A battery holder for two round cells has a riveted contact at the end of each cell, and a wire must be joined to it. Positions are on the end wall, from the cell's axis.

- Rivet: brass eyelet, 3 mm barrel, 6 mm head, which clamps this part against the wall.
- Cell: 18.4 mm in diameter, in front of the contact; it must not press on the joint.
- Wire: 1.6 mm over its insulation, leaving downward through a window in the floor. The window is 3.4 mm wide, centred 5.9 mm to one side; the floor lies from 9.2 to 10.6 mm below the axis.
- Current: 2.8 A with both motors stalled.
- The wire is soldered on before riveting, away from the plastic.
- 2,000 a year.

The joint has to sit outside the cell's outline, beyond 9.2 mm from the axis, and over the window. So I give the tag a tail that slants down to a point 10.5 mm away, 6 mm to the side and 8.6 mm below the axis. Its rounded end dips into the window, and the wire leaves straight down.

Brass takes solder and matches the eyelet. Cut flat from 0.3 mm sheet by laser, it needs no tool; tumbling takes off the sharp edges.

The tail is 2.8 mm wide and fits the 3.4 mm window. Its section of 0.84 mm² carries 2.8 A at 3.3 A/mm², which barely warms so short a piece.

Round the rivet the tag is a 7 mm disc with a 3.2 mm hole, a little larger than the eyelet's head, so the head clamps it all round.

CAD program (FreeCAD, mm):

```python
"""Solder tag. Its tail takes the lead in a window of the holder's floor, outside the cell's outline."""

from math import sqrt

import FreeCAD as App
import Part
from FreeCAD import Vector

TAIL_L = 10.5
TAIL_W = 2.8
TAIL_LEAN = 35
EYELET_D = 3
LINK_T = 0.3
LINK_W = 7

# The outline is drawn with the tail along +x, then turned to its lean
r = LINK_W / 2
w = TAIL_W / 2
root_x = sqrt(r**2 - w**2)  # where the tail's sides meet the ring

root_low = Vector(root_x, -w, 0)
root_high = Vector(root_x, w, 0)
end_low = Vector(TAIL_L, -w, 0)
end_high = Vector(TAIL_L, w, 0)

outline = Part.Wire([
    Part.LineSegment(root_low, end_low).toShape(),
    Part.Arc(end_low, Vector(TAIL_L + w, 0, 0), end_high).toShape(),
    Part.LineSegment(end_high, root_high).toShape(),
    Part.Arc(root_high, Vector(-r, 0, 0), root_low).toShape(),
])

tag = Part.Face(outline).extrude(Vector(0, 0, LINK_T))
tag = tag.cut(Part.makeCylinder(EYELET_D / 2 + 0.1, LINK_T + 2, Vector(0, 0, -1)))
tag.rotate(Vector(0, 0, 0), Vector(0, 0, 1), TAIL_LEAN - 90)

result = tag
Part.show(result)
```
